On an arm-assist garment, a cord guide has to stay in place on the front of the upper arm. This part holds it there. The guide's sewing flange is 35 mm wide and 40 mm long along the arm. A separate tape to the shoulder takes the pull along the arm, so what remains is a force across it: 17 N in use, and up to 35 N before a safety coupling opens. It must fit upper arms up to 310 mm round, over a sleeve or on bare skin, and be put on with one hand. It is worn for an hour at a time and washed often. The garment has one on each arm, so plan for 40 a year.

One-handed closing and a wide range of arms point to a band that laps over itself and closes with hook-and-loop tape. I use padded cloth, 2.5 mm thick, cut flat and then rolled to a cuff. It is 40 mm wide, to match the guide's flange, which is sewn on.

The length settles the fit. Unrolled, the cuff is about 430 mm long. Round a 310 mm arm its middle layer takes 318 mm, so more than 110 mm of lap remain. Even at 350 mm there are about 70 mm.

The closure is loaded lightly. If 35 N pull the guide off the arm, each side of the band carries about 18 N. Over 110 mm of 38 mm tape that is 0.004 N/mm² in shear. The tape lies between the two layers. On a 310 mm arm about 25 mm of its outer half comes out of the lap and touches the arm, so that half should be the soft loop side.

The part in FreeCAD (millimetres):

```python
"""Upper cuff."""

import math
import FreeCAD as App
import Part
from FreeCAD import Vector

HOOK_T = 1.6
CUFF_W = 40
CUFF_T = 2.5
UPPER_CUFF = (42, 104)
CUFF = dict(thick=CUFF_T, corners=(7, 20), lap=135)  # it opens to upper arms of 350 mm


def cuff_lap(wide, high, out, thick, corners, lap):
    """Section of a cuff's lap, so far out from the middle of its inner layer."""
    far, x, top = corners[1], (wide + thick) / 2, high + thick / 2
    end = top + x - lap / 2 - far * (2 - math.pi / 2)
    return [(x + out, end, 0), (x + out, top + out, far + out), (-x - out, top + out, far + out), (-x - out, end, 0)]


def cuff_side(lift):
    """Section of the whole cuff, moved out by lift from the middle of its thickness."""
    inner, outer = (cuff_lap(*room, out + lift, **sizes) for out in (0, thick + HOOK_T))
    bottom = [(p[0], -thick / 2 - lift, sizes["corners"][0] + lift) for p in (inner[3], outer[0])]
    return [*inner[:3], *bottom, *outer[1:]]


def rounded(section, y):
    """Edges through a section of (x, z, radius) with square corners, and its two end points."""
    points = [Vector(x, y, z) for x, z, _ in section]
    start, edges = points[0], []
    for k in range(1, len(points) - 1):
        corner, radius = points[k], section[k][2]
        into = (corner - points[k - 1]).normalize()
        out = (points[k + 1] - corner).normalize()
        p, q = corner - into * radius, corner + out * radius
        middle = corner + (out - into) * (radius * (1 - math.sqrt(0.5)))
        edges.append(Part.LineSegment(start, p).toShape())
        edges.append(Part.Arc(p, middle, q).toShape())
        start = q
    edges.append(Part.LineSegment(start, points[-1]).toShape())
    return edges, points[0], points[-1]


room = UPPER_CUFF
width = CUFF_W
sizes = CUFF

thick = sizes["thick"]
inside, inside_start, inside_end = rounded(cuff_side(-thick / 2), -width / 2)
outside, outside_start, outside_end = rounded(cuff_side(thick / 2), -width / 2)
first = Part.LineSegment(outside_start, inside_start).toShape()
last = Part.LineSegment(inside_end, outside_end).toShape()

profile = Part.Wire([*inside, last, *reversed(outside), first])
result = Part.Face(profile).extrude(Vector(0, width, 0))
Part.show(result)
```
